This upright holds the ankle servo in the foot of a see-through robot kit, and one shape should serve both feet. With x outboard and z up from the servo's shaft, the case is 12.2 mm high and runs from x = -6 to 16.8 mm, and its ears lie behind the part with M2 screws at x = -8.6 and 19.4; the foot's top is at z = -17, a 3 mm plate with slots 9.3 x 3.3 mm centred at x = -7.6 and 18.4 and an M3 screw rising 6 mm above it at x = 5.4. Parts of the leg hang down to 25 mm from the shaft, and the upright can be rolled 90° each way beneath them. The servo can stall at 0.18 N m; plan for 6,000 pieces a year and no moulds.

One flat plate serves left and right if it can be turned over, so it has no features on its faces. I laser-cut it from 3 mm clear acrylic.

It is 35 mm wide, centred on the servo's case, and stands 28.5 mm above the foot. Square top corners would reach 25.6 mm from the shaft and strike the leg; a 3 mm radius brings that to 24.6 mm.

The window is 23.2 x 12.5 mm. Its ear holes, 2.2 mm, leave 1.3 mm to the window, fixed by the servo's own pitch. At stall each screw takes 0.18 / 0.028 = 6.4 N.

Two 9 mm tabs stand at the outer corners, so the joint resists rolling over its full width. Between them, a T-slot holds an M3 nut 2.4 mm above the foot. Its channel ends 3.15 mm below the window.

CAD program (FreeCAD, mm):

```python
"""Servo upright, drawn flat: the origin is on the servo's shaft, x points outboard, and y is up (z in the brief)."""

import FreeCAD as App
import Part
from FreeCAD import Vector

T = 3.0
SLOT_PLAY = 0.3
TAB_LEAD = 0.4
M3_HOLE = 3.2
M2_HOLE = 2.2
NUT_AF, NUT_H = 5.5, 2.4  # ISO 4032 M3
TEE_SEAT, TEE_DEPTH = 2.4, 7.6  # from a plate's shoulder to its nut, and to the end of the screw's channel
SERVO_MID = 5.4
EAR_PITCH = 28.0
EARS = (SERVO_MID - EAR_PITCH / 2, SERVO_MID + EAR_PITCH / 2)
WINDOW_L, WINDOW_W = 23.2, 12.5
ANKLE_Z = 23.0
FOOT_TOP = 2 * T
UPRIGHT_W, UPRIGHT_ABOVE, UPRIGHT_TAB, UPRIGHT_R = 35.0, 11.5, 9.0, 3.0


def tee_slot():
    """Channel for an M3 screw and pocket for its nut, running in along +y from a shoulder at y = 0."""
    channel = Part.makeBox(M3_HOLE, TEE_DEPTH, T, Vector(-M3_HOLE / 2, 0, 0))
    pocket_w = NUT_AF + SLOT_PLAY
    pocket = Part.makeBox(pocket_w, NUT_H + SLOT_PLAY, T, Vector(-pocket_w / 2, TEE_SEAT, 0))
    return channel.fuse(pocket).removeSplitter()


def tab(width):
    """A tab with lead-in chamfers, standing out along +y from a shoulder at y = 0."""
    half = width / 2
    lug = Part.makePolygon([
        Vector(-half, 0, 0),
        Vector(half, 0, 0),
        Vector(half, T - TAB_LEAD, 0),
        Vector(half - TAB_LEAD, T, 0),
        Vector(-half + TAB_LEAD, T, 0),
        Vector(-half, T - TAB_LEAD, 0),
        Vector(-half, 0, 0),
    ])
    return Part.Face(lug).extrude(Vector(0, 0, T))


drop = ANKLE_Z - FOOT_TOP
upright = Part.makeBox(UPRIGHT_W, drop + UPRIGHT_ABOVE, T, Vector(SERVO_MID - UPRIGHT_W / 2, -drop, 0))
top_corners = [
    e for e in upright.Edges
    if e.BoundBox.ZLength > T / 2 and abs(e.CenterOfMass.y - UPRIGHT_ABOVE) < 0.01
]
upright = upright.makeFillet(UPRIGHT_R, top_corners)

tabs = []
for side in (-1, 1):
    lug = tab(UPRIGHT_TAB).rotated(Vector(0, 0, 0), Vector(0, 0, 1), 180)
    tabs.append(lug.translated(Vector(SERVO_MID + side * (UPRIGHT_W - UPRIGHT_TAB) / 2, -drop, 0)))
upright = upright.multiFuse(tabs).removeSplitter()

upright = upright.cut(tee_slot().translated(Vector(SERVO_MID, -drop, 0)))
upright = upright.cut(
    Part.makeBox(WINDOW_L, WINDOW_W, T, Vector(SERVO_MID - WINDOW_L / 2, -WINDOW_W / 2, 0))
)
for ear in EARS:
    upright = upright.cut(Part.makeCylinder(M2_HOLE / 2, T, Vector(ear, 0, 0)))

result = upright.removeSplitter()
Part.show(result)
```
